- Drives the large gear of a crawler gearbox's steering shaft.
- It sits on a shaft with an involute spline: module 1, 43 teeth, 45 mm over the tips, 20 degrees.
- The driven gear has module 3, 61 teeth, profile shift -0.5 and 20 degrees. It is 28 wide, and its axis is 124.5 mm away.
- On the shaft, the part fills the 30 mm between two hubs, each 56 across. The driven gear is centred in that space.
- Torque: 340 N m in first gear, and up to 450 for moments in reverse before the tracks slip.
- Splash oil; always in mesh; speed up to 1,050 rpm.
- 300 a year.

At module 3, a distance of 124.5 means 83 teeth in all, so this gear gets 22. As the pair stands at its standard distance, the wheel's shift of -0.5 calls for +0.5 here, which also thickens the roots of the smaller gear.

The tips come to 75 and the roots to 61.5. Under them the broached spline reaches 45.3, so 8.1 mm of solid ring remains.

I run the teeth over the whole 30 mm instead of turning hubs at the ends. It is simpler to hob, and the 28 mm wheel stays in full contact with 1 mm to spare on each side.

At 450 N m the teeth carry 450 / 0.033 = 13.6 kN. With a form factor near 0.4 that is 13,600 / (28 x 3 x 0.4) = about 405 MPa at the root. This calls for case hardening, hence 16MnCr5.

The part in FreeCAD (millimetres):

```python
"""Intermediate pinion."""

from math import acos, cos, degrees, pi, radians, sin, tan

import FreeCAD as App
import Part
from FreeCAD import Vector

PRESSURE, BACKLASH = radians(20), 0.2
TIP_PLAY = 0.3
ORIGIN, AXIS = Vector(0, 0, 0), Vector(0, 0, 1)


def polar(radius, angle, z=0):
    return Vector(radius * cos(radians(angle)), radius * sin(radians(angle)), z)


def half_tooth(gear, radius, backlash):
    """Half the angle that an involute tooth fills at this radius."""
    module, count, shift = gear
    involute = lambda angle: tan(angle) - angle
    base = module * count / 2 * cos(PRESSURE)
    thick = module * (pi / 2 + 2 * shift * tan(PRESSURE)) - backlash
    return degrees(thick / (module * count) + involute(PRESSURE) - involute(acos(base / radius)))


def tip(gear):
    return gear[0] * (gear[1] + 2 + 2 * gear[2])


def root(gear):
    return tip(gear) - 4.5 * gear[0]


def tooth_gaps(gear, start, end, play=BACKLASH):
    """What the hob takes out, with a tooth on +X. The roots are round."""
    low, high, half = root(gear) / 2, tip(gear) / 2 + 0.2, 180 / gear[1]
    foot = low + (0.18 - 0.09 * max(gear[2], 0)) * gear[0]
    ends = []
    for side in (1, -1):
        ends.append([polar(r, half + side * (half_tooth(gear, r, play) - half), start)
                     for r in (foot, 0.6 * foot + 0.4 * high, high)])
    right, left = ends
    edges = [
        Part.Arc(*right).toShape(),
        Part.Arc(right[-1], polar(high, half, start), left[-1]).toShape(),
        Part.Arc(*reversed(left)).toShape(),
        Part.Arc(left[0], polar(low, half, start), right[0]).toShape(),
    ]
    gap = Part.Face(Part.Wire(edges)).extrude(Vector(0, 0, end - start))
    return [gap.rotated(ORIGIN, AXIS, 2 * half * k) for k in range(gear[1])]


def spline_bore(spline):
    return tip(spline) - 3.4 * spline[0]


def broached(spline, start, end):
    """The broach that mates with a hobbed spline. It has full teeth: the play comes off the shaft."""
    bar = Part.makeCylinder((tip(spline) + TIP_PLAY) / 2, end - start, Vector(0, 0, start))
    # the seam of the bar goes into a gap
    bar = bar.rotated(ORIGIN, AXIS, 180 / spline[1])
    return bar.cut(tooth_gaps(spline, start, end, 0))


INTER_PINION = (3, 22, 0.5)
INTER_SPLINE = (1, 43, 0)
INTER_PINION_FACE = (-15, 15)


def gear_blank(outside, face, bore):
    """A ring with 1 mm chamfers outside and 0.5 mm chamfers in the bore."""
    inner, outer = bore / 2, outside / 2
    bottom, top = face
    corners = [
        (inner, bottom + 0.5), (inner + 0.5, bottom),
        (outer - 1, bottom), (outer, bottom + 1),
        (outer, top - 1), (outer - 1, top),
        (inner + 0.5, top), (inner, top - 0.5),
    ]
    points = [Vector(x, 0, z) for x, z in corners]
    return Part.Face(Part.makePolygon(points + points[:1])).revolve(ORIGIN, AXIS, 360)


blank = gear_blank(tip(INTER_PINION), INTER_PINION_FACE, spline_bore(INTER_SPLINE))
# the seam of the blank goes where a tooth gap and a spline groove line up
blank = blank.rotated(ORIGIN, AXIS, 180 / INTER_PINION[1])

piece = blank.cut(tooth_gaps(INTER_PINION, *INTER_PINION_FACE))
piece = piece.cut(broached(INTER_SPLINE, -100, 100))

result = piece
Part.show(result)
```
